Two 12.2 kg batteries stand side by side on the sheet floor of a slope mower, forming a block 394 mm wide, 165 mm deep and 170 mm high with a 2 mm foam pad on top. They need a hold-down that keeps them in place on steep banks and when shocks lift them with twice their weight; the block's front and rear are already held. Two M8 bolts go through the floor on the block's middle line, 214.5 mm to either side of its centre; the terminals, 16 mm wide and live, stand 55 mm ahead of that line. The starter fuse, bolted on the left battery's inner terminal, reaches back to 14 mm from the line, with its live underside 180 mm above the floor. The hold-down has to come off for battery changes. 300 a year.

One strap over both batteries holds them down and keeps them from sliding sideways. It is hat-shaped, laser-cut from 2 mm DC01 with four bends, feet first and then the legs, and powder-coated.

The legs stand 0.5 mm off the block on each side, so the strap drops on easily. Its top lies 172 mm above the floor, on the pad.

At 40 mm wide it ends 20 mm from the middle line, and the terminals begin at 47 mm. That leaves 27 mm between the steel and a live post. The starter fuse is nearer: it overhangs the strap's front edge by 6 mm, and its live underside is only 6 mm above the steel, whose upper face lies at 174 mm. So the fuse must come off its terminal before the strap is unbolted, or the loose steel can touch it.

Shocks lift the block with 24.4 × 9.81 × 2 = 480 N, or 240 N a leg. Between leg and bolt head, 9.5 mm apart, the foot bends with 2.3 N m on a section of 40 × 2 mm: 85 MPa. The feet reach 28 mm out from the legs, with 9 mm holes for the bolts.

The part in FreeCAD (millimetres):

```python
"""Battery strap."""

import FreeCAD as App
import Part
from FreeCAD import Vector

SIDES = (1, -1)  # right, left
CLEAR = {3: 3.4, 4: 4.5, 5: 5.5, 6: 6.6, 8: 9, 10: 11, 12: 13.5, 20: 21}  # clearance holes
SHEET = 2

STRAP = (40, 26)
BATTERY = (197, 165, 170)
BATTERY_PAD = (370, 36, 2)


def round_bends(shape, corners, radius):
    """Rounds the edges across the strap at the (x, z) corners, on both sides."""
    edges = [
        e for e in shape.Edges
        if any((e.CenterOfMass - Vector(s * x, 0, z)).Length < 0.01 for x, z in corners for s in SIDES)
    ]
    return shape.makeFillet(radius, edges)


def strap(width, height, t):
    """A hat-shaped strap over a box; its top's underside is at z = 0."""
    half = width / 2 + 0.5 + t
    end = half + STRAP[1] + 2
    right = [
        (half, t),
        (half, t - height),
        (end, t - height),
        (end, -height),
        (half - t, -height),
        (half - t, 0),
    ]
    points = right + [(-x, z) for x, z in reversed(right)]
    wire = Part.makePolygon([Vector(x, -STRAP[0] / 2, z) for x, z in points + points[:1]])
    body = Part.Face(wire).extrude(Vector(0, STRAP[0], 0))

    # bends: inner radius t, outer radius 2 t
    body = round_bends(body, [(half, t), (half - t, -height)], 2 * t)
    body = round_bends(body, [(half - t, 0), (half, t - height)], t)

    for s in SIDES:
        x = s * (half + STRAP[1] / 2 + 2)
        body = body.cut(Part.makeCylinder(CLEAR[8] / 2, t + 2, Vector(x, 0, -height - 1)))
    return body


result = strap(2 * BATTERY[0], BATTERY[2] + BATTERY_PAD[2], SHEET)
Part.show(result)
```
